Background: trays ride on a robot's deck, in front of its cabinet. A plastic buffer bar takes their knocks; this part holds the bar down and in place. Datum: the deck's surface, in the middle, at the cabinet's front.

- Deck: M4 threads at ±148 mm, 19.5 mm in front of the cabinet.
- Buffer: 250 mm long, 12 mm high, from 5 to 50 mm in front of the cabinet, with M4 threads from above at ±84 mm, 19.5 mm out. Its front 10 mm must stay bare.
- A lift brings two shelf arms down to 42 mm above the deck, at ±108 mm. 25 mm must remain for fingers.
- Push on the buffer: 200 N, toward the cabinet.
- Sixty a year; no special tools.

The buffer has to be bridged and held at both ends, which is what a hat section does. It is bent from one strip of 2 mm 5052, an alloy that takes a tight 2 mm inner radius without cracking.

Inside, the hat is 12 mm high, so its top lies on the buffer, and 258 mm wide, so the bar drops in with 4 mm at each end. Outside it is 14 mm high. The shelf arms stay 28 mm above it, over the 25 mm for fingers.

The strip is 33 mm deep and ends 36 mm in front of the cabinet, which leaves 14 mm of the buffer bare. The push acts along the strip's depth, its stiff direction.

Two feet, 29 mm long, take one M4 screw each into the deck. Two more holes in the top take the screws of the buffer. The laser cuts everything, and four bends finish it.

The model, in OpenSCAD:

```openscad
// Tray stop.

$fn = 96;

STOP_X = 131;  // tray stop on the deck, from the cabinet's front
STOP_Y = -19.5;
STOP_H = 14;
STOP_T = 2;
STOP_W = 33;
CLEAR_M4 = 4.5;  // ISO 273
SIDES = [1, -1];
eps = 0.01;

STOP_SCREWS = [for (s = SIDES) [s * (STOP_X + 17), STOP_Y]];
BUFFER_SCREWS = [for (s = SIDES) [s * 84, STOP_Y]];

function xy(p) = [p[0], p[1]];
function unit(v) = v / norm(v);

// Arc in a square corner p, between its neighbours before and after.
function corner(p, before, after) =
    let (
        r = p[2],
        a = unit(xy(before) - xy(p)),
        b = unit(xy(after) - xy(p)),
        c = xy(p) + r * (a + b),
        n = $fn / 4
    )
    r == 0 ? [xy(p)] : [for (i = [0:n]) c - r * (b * cos(90 * i / n) + a * sin(90 * i / n))];

// A polygon with square corners; the third number rounds that corner.
module outline(points) {
    n = len(points);
    polygon([for (i = [0:n - 1]) each corner(points[i], points[(i + n - 1) % n], points[(i + 1) % n])]);
}

// Holes down from the face at z.
module holes(spots, z, d, depth) {
    for (p = spots)
        translate([p[0], p[1], z - depth - eps])
            cylinder(d = d, h = depth + 2 * eps);
}

// Section of the bent sheet, x and z seen from the front, with the inner radius t.
module section(x = STOP_X, h = STOP_H, t = STOP_T) {
    outline([
        // upper face
        [x + 29, t, 0], [x, t, t], [x, h, 2 * t],
        [-x, h, 2 * t], [-x, t, t], [-x - 29, t, 0],
        // lower face
        [-x - 29, 0, 0], [-x + t, 0, 2 * t], [-x + t, h - t, t],
        [x - t, h - t, t], [x - t, 0, 2 * t], [x + 29, 0, 0]
    ]);
}

module stop() {
    difference() {
        translate([0, STOP_Y + STOP_W / 2, 0])
            rotate([90, 0, 0])
                linear_extrude(height = STOP_W)
                    section();
        holes(STOP_SCREWS, STOP_T, CLEAR_M4, STOP_T);
        holes(BUFFER_SCREWS, STOP_H, CLEAR_M4, STOP_T);
    }
}

stop();
```
